Four uprights stand at the corners of a battery bay in a small electric chassis and join its floor to its deck.

Requirements, with heights from the foot:
- Floor members, 40 mm square, meet two of its sides with their centres at 20 mm.
- A cross member that carries the battery's track meets it at 153.7 mm. On two of the four, another meets it at 371.7 mm.
- The underside of the deck rail lies at 391.7 mm. The rail is 40 mm wide, with its centre 15.8 mm further outboard. On the two posts without a member at 371.7 mm, a 40 mm crossbar beside the rail covers the rest of the top.
- The battery passes through the 862 mm opening between two posts, so no brace may cross it.
- At 2 g each side of the bay passes 1 kN of upright shear through its top and bottom members.
- Salt spray; water must run out.
- Quantity: 1,600 a year.

Without a diagonal, the corners have to be stiff. If top and bottom members share the shear, each brings 0.5 kN x 431 mm = 216 N m into the post. A 40 x 40 mm tube with a 4 mm wall carries this at about 36 MPa. The rest is margin for the welded corners, which have no gussets.

S355 box tube, sawn square to 391.7 mm, needs no other work but two vent holes. The 40 mm width matches the floor members and still gives the offset deck rail about 24 mm to stand on. The foot stays open, so coating and water drain there. But rail and crossbar close the top of two posts. With the foot as their only opening, these trap air when they are dipped upright, stay bare inside over most of their height and rust. So each post has an 8 mm hole in its outboard wall and another in its inboard wall, centred 12 mm below the top in the middle of the wall, where the bending above causes almost no stress. With both drilled, the same post serves left and right: where the member at 371.7 mm covers the inboard hole, the outboard one stays free. Above the holes 8 mm of air remain, so the frame has to be tilted in the bath by 30 degrees to each side. The air then covers only 14 mm of the 32 mm inside width, first along one wall and then along the other, and the coat reaches the whole top.

CAD program (CadQuery, mm):

```python
"""Post."""

import cadquery as cq

TUBE, TUBE_R = 40, 1  # inside radius
POST_WALL = 4  # wall for the rated load at 2 g
DRAIN_HOLE, FOOT_DRAIN_AT = 8, 12  # closed tubes take in the dip coat and drain through holes near their ends
RAIL_Z = 588
UNDER_DECK = RAIL_Z - TUBE / 2
FLOOR_Z = 196.3

length = UNDER_DECK - FLOOR_Z + TUBE / 2
inside = TUBE - 2 * POST_WALL

# Box tube along x about its middle
bore = cq.Workplane("XY").box(length, inside, inside).edges("|X").fillet(TUBE_R)
post = cq.Workplane("XY").box(length, TUBE, TUBE).edges("|X").fillet(TUBE_R + POST_WALL).cut(bore)

# its foot is open; it is vented near its top, outboard and inboard, to serve left and right
vent = (
    cq.Workplane("XY")
    .center(length / 2 - FOOT_DRAIN_AT, 0)
    .circle(DRAIN_HOLE / 2)
    .extrude(TUBE, both=True)
)

result = post.cut(vent)
```
